- Lit push button on a baby toy's chest: a thumb presses it, and amber light shines through.
- Datum: centre of the collar's rim. The button's axis points 21° above level.
- Collar: 26.2 mm opening; behind it a recess 28.6 mm across, whose seat is 3.4 mm down the axis.
- An upright circuit board has its front face 15.1 mm behind the datum, measured level.
- On the board, 3.9 mm below the datum, a rubber dome stands 4.6 mm high; its contact closes after 1.1 mm.
- The board has two slots, 2.2 mm wide and 4.2 high, 12.4 mm to each side and 6.4 mm below the datum.
- Travel 1.4 mm. Hard blows must not crush the dome.
- It would fit the small-parts cylinder, so it must never come out.
- 150,000 a year.

Light and blows together call for clear polycarbonate, here tinted amber and moulded. The face is a dome 25.8 mm across, rising 3.2 mm, with a 1.8 mm wall.

A 28.2 mm flange sits behind the 26.2 mm opening and keeps the lens in.

A hollow post, 5.6 mm across, presses the rubber dome. Its end is cut parallel to the board, because the lens sits at 21° to it. It squeezes the dome by 0.25 mm at rest, which stops rattle. Being hollow, it puts no thick lump behind the visible face.

Two legs end 1.4 mm of travel short of the board, so they take a hard blow, not the dome. From each leg a 1.5 x 2 mm pin runs on into a slot, and keeps the lens from turning. Two rounded rings run round the underside.

The model, in CadQuery:

```python
"""Chest lens.

Its origin is the datum, with z out along the button's axis and y up the lens's face.
LENS_CENTRE and BOARD_Y are places in the toy, from the floor under its middle: y to its back, z up.
"""

from math import cos, radians, sin, sqrt
import cadquery as cq

DRAFT = 0.6  # ribs, bosses and bores, degrees
LENS_CENTRE = (0, -26.3, 48.2)
LENS_TILT = 21
LENS_R = 12.9
LENS_CROWN = 3.2
LENS_WALL = 1.8
LENS_RINGS = (5.8, 8.8)
LENS_SEAT = 3.4  # from the rim to the flange
LENS_FLANGE = (14.1, 1.3)  # radius, thickness
LENS_POST_D = 5.6
LENS_LEG_X = 12.4
LENS_TRAVEL = 1.4
DOME_H = 4.6
DOME_PRELOAD = 0.25
BOARD_Y = -9.6  # its back
BOARD_T = 1.6
LENS = cq.Plane(LENS_CENTRE, (1, 0, 0), (0, -cos(radians(LENS_TILT)), sin(radians(LENS_TILT))))


def blocks(z, w, h, length):
    """A block at each leg, w by h at that height, and narrowing downwards."""
    return (
        cq.Workplane(cq.Plane((0, 0, z), (1, 0, 0), (0, 0, -1)))
        .pushPoints([(LENS_LEG_X, 0), (-LENS_LEG_X, 0)])
        .rect(w, h)
        .extrude(length, taper=DRAFT)
    )


def beyond(y):
    """The toy's space from y to its middle, in the lens's frame."""
    space = cq.Workplane("XY").box(198, -y, 99, centered=(True, False, False)).translate((0, y, 0))
    return cq.Workplane(obj=space.val().moved(cq.Location(LENS).inverse))


def make_chest_lens():
    r, inner = LENS_R, LENS_R - LENS_WALL
    flange, back = LENS_FLANGE[0], -LENS_SEAT - LENS_FLANGE[1]
    ball = (r**2 + LENS_CROWN**2) / (2 * LENS_CROWN)
    under = lambda x: LENS_CROWN - ball + sqrt((ball - LENS_WALL) ** 2 - x**2)
    stop = BOARD_Y - BOARD_T - LENS_TRAVEL * cos(radians(LENS_TILT))
    lens = (
        cq.Workplane("YZ")
        .moveTo(0, LENS_CROWN)
        .radiusArc((r - 0.05, 0), ball)
        .lineTo(r, -LENS_SEAT)
        .lineTo(flange, -LENS_SEAT)
        .lineTo(flange, back)
        .lineTo(inner + 0.1, back)
        .lineTo(inner, under(inner))
        .radiusArc((0, under(0)), LENS_WALL - ball)
        .close()
        .revolve(360, (0, 0), (0, 1))
    )
    rings = (
        cq.Workplane("YZ")
        .pushPoints([(x, under(x) + 0.15) for x in LENS_RINGS])
        .circle(0.7)
        .revolve(360, (0, 0), (0, 1))
    )
    # presses the dome
    post = (
        cq.Workplane("XZ")
        .polyline([(LENS_POST_D / 2 - 1.4, 2), (LENS_POST_D / 2, 2), (LENS_POST_D / 2 - 0.15, -13), (LENS_POST_D / 2 - 1.25, -13)])
        .close()
        .revolve(360, (0, 0), (0, 1))
        .cut(beyond(BOARD_Y - BOARD_T - DOME_H + DOME_PRELOAD))
    )
    # stop on the board
    legs = blocks(back + 0.5, 1.9, 6.4, 12).cut(beyond(stop)).union(blocks(-12, 1.5, 2, 5.4))
    return lens.union(rings).union(post).union(legs)


result = make_chest_lens()
```
